A benchtop screw feeder needs the outer wall of its hood. The hood keeps noise in and guards the drives, and two people carry the machine by it.

Heights are from the bench, x and y from the middle of the base.
- Base plate: 470 x 330 mm, corners R17, top at 35. Four tabs, 50 wide and 20 high, stand on it and are joined to the long walls at x = ±193. An M6 screw holds each tab to the base, and is undone before the hood comes off.
- Loose lid: 473 x 333 mm, corners R18, lies inside the wall from 399 to 404.
- One snap-in grip in each end, at y = 0, height 208. It needs an 88 x 47 opening in a 1.5 mm panel and carries 245 N (half of 50 kg).
- The hood lifts straight off past two units at the right end: y -135 to 58, up to 160, and y 58.5 to 141, up to 240.
- 300 a year, without tooling.

A drawn hood would need a press tool, which 300 a year don't justify. I bend one strip of 1.5 mm stainless 304 round four corners and weld it shut. The gauge is what the grips snap into. Strength doesn't decide it: over the grip, 173 mm of wall bends with 245 x 340 / 4 = 20,800 Nmm, or about 3 MPa.

The outside is 480 x 340 mm with R21.5 corners, which leaves 2 mm all round the lid. The wall runs from 25 to 405 mm above the bench, so it overlaps the base by 10 mm and stands 1 mm over the lid.

The right end has a stepped notch, open at the bottom so that the hood can rise. It clears both units by 2 mm at the sides and above. The weld goes over the notch's high part, where only 163 mm of the 380 mm wall is left to join. The steel is brushed, and brushed again over the seam.

CAD program (CadQuery, mm):

```python
"""Shell. One brushed strip, welded shut above the notch. z = 0 is its lower edge, 25 above the bench."""

import cadquery as cq

HOOD_L, HOOD_W, HOOD_R = 480, 340, 21.5
HOOD_Z, RIM_Z = 25, 405
SHEET_T = 1.5  # stainless sheet
GRIP_Z = 208
GRIP_CUT_W, GRIP_CUT_H, GRIP_CUT_R = 88, 47, 2
NOTCH_PLAY = 2
NOTCH_R = 6
FOOT_H = 20
BASE_T = 15
BASE_TOP = FOOT_H + BASE_T
PANEL_Y = (-135, 58)
PANEL_Z = (21, 160)
NICHE_Y, NICHE_H = (58.5, 141), 205


def hood_notch(floor, low, rear):
    """The right end's opening, over a lower edge at `floor`: it steps up from the connection panel to the air niche."""
    front, step, high = PANEL_Y[0] - NOTCH_PLAY, NICHE_Y[0] - NOTCH_PLAY, BASE_TOP + NICHE_H + NOTCH_PLAY
    return (
        cq.Workplane("YZ")
        .polyline([
            (front, 0),
            (rear, 0),
            (rear, high - floor),
            (step, high - floor),
            (step, low - floor),
            (front, low - floor),
        ])
        .close()
        .extrude(HOOD_L / 2)
        .edges("|X and (not <Z)")
        .fillet(NOTCH_R)
    )


inside = (
    cq.Workplane("XY")
    .rect(HOOD_L - 2 * SHEET_T, HOOD_W - 2 * SHEET_T)
    .extrude(RIM_Z - HOOD_Z)
    .edges("|Z")
    .fillet(HOOD_R - SHEET_T)
)
grip_cuts = (
    cq.Workplane("YZ")
    .center(0, GRIP_Z - HOOD_Z)
    .rect(GRIP_CUT_W, GRIP_CUT_H)
    .extrude(HOOD_L / 2, both=True)
    .edges("|X")
    .fillet(GRIP_CUT_R)
)

shell = (
    cq.Workplane("XY")
    .rect(HOOD_L, HOOD_W)
    .extrude(RIM_Z - HOOD_Z)
    .edges("|Z")
    .fillet(HOOD_R)
    .cut(inside)
    .cut(grip_cuts)
    .cut(hood_notch(HOOD_Z, PANEL_Z[1] + NOTCH_PLAY, NICHE_Y[1] + NOTCH_PLAY))
)

result = shell
```
